- One sheet of a servo motor's rotor core. 180 of them make a core 63 mm long, so 540,000 are needed a year.
- The core carries the flux between ten surface magnets and passes 9 N m to the shaft at up to 4,000 rpm.
- Shaft: 25.05 mm across, with a keyway 4 mm wide whose floor lies 10.7 mm from the axis.
- Magnets: ten to a ring, each 30° wide, inner face on a 38.6 mm circle, outer on 44.4 mm. They are bonded on and must be evenly spaced.
- A retaining compound fills the gap between core and shaft.

At half a million pieces a year the sheet has to drop finished from a progressive die, so every feature is part of one flat outline. The 63 mm core divided by 180 gives 0.35 mm, a stock gauge of electrical steel.

The bore is 25.12 mm and leaves 0.035 mm a side for the compound. A tab 3.9 mm wide reaches in to radius 11 and enters the keyway with 0.1 mm of play, clear of its floor by 0.3 mm. Each tab carries only 9 N m / 180 / 12 mm, about 4 N, so the thin sheet is no worry, and no separate key is needed.

The outside is 38.5 mm, which leaves 0.05 mm under the magnets for adhesive. Between neighbouring magnets there is a gap of about 2 mm. Ten ribs 1.8 mm wide and 0.6 mm high stand in those gaps and set the spacing without a jig. Ten 2.5 mm holes lie on radius 16.2.

CAD program (FreeCAD, mm):

```python
"""Rotor lamination."""

import math
import FreeCAD as App
import Part
from FreeCAD import Vector

SHEET_T = 0.35
POLES = 10
CORE_D = 38.5
CORE_BORE, CORE_HOLE_D, CORE_HOLE_R = 25.12, 2.5, 16.2
CORE_RIB_W, CORE_RIB_H = 1.8, 0.6
KEY_W = 4
KEY_PLAY = 0.1
KEY_TOP_R = 11


def polar(radius, degrees, z=0):
    return Vector(radius * math.cos(math.radians(degrees)), radius * math.sin(math.radians(degrees)), z)


def spots(radius, angles, z=0):
    """Places on a circle, each turned so that its x points outward."""
    return [App.Placement(polar(radius, a, z), App.Rotation(Vector(0, 0, 1), a)) for a in angles]


def rounded_plate(length, width, radius):
    """A plate of sheet thickness, centred on the z axis, with rounded corners."""
    plate = Part.makeBox(length, width, SHEET_T, Vector(-length / 2, -width / 2, 0))
    corners = [e for e in plate.Edges if e.BoundBox.ZLength > SHEET_T / 2]
    return plate.makeFillet(radius, corners)


POLE_ANGLES = [k * 360 / POLES for k in range(POLES)]

# the disc's seam lies under a rib
disc = Part.makeCylinder(CORE_D / 2, SHEET_T).rotated(Vector(0, 0, 0), Vector(0, 0, 1), 180 / POLES)
core = disc.cut(Part.makeCylinder(CORE_BORE / 2, SHEET_T))

rib = rounded_plate(2 * CORE_RIB_H, CORE_RIB_W, 0.2)  # ribs that space the magnets
ribs = [rib.transformed(spot.toMatrix()) for spot in spots(CORE_D / 2, [a + 180 / POLES for a in POLE_ANGLES])]

key = rounded_plate(KEY_W / 2, KEY_W - KEY_PLAY, 0.2)  # the tab that drives the shaft
key.translate(Vector(KEY_TOP_R + KEY_W / 4, 0, 0))

holes = [Part.makeCylinder(CORE_HOLE_D / 2, SHEET_T, polar(CORE_HOLE_R, a)) for a in POLE_ANGLES]

lamination = core.multiFuse(ribs + [key]).removeSplitter().cut(holes)

result = lamination.removeSplitter()
Part.show(result)
```
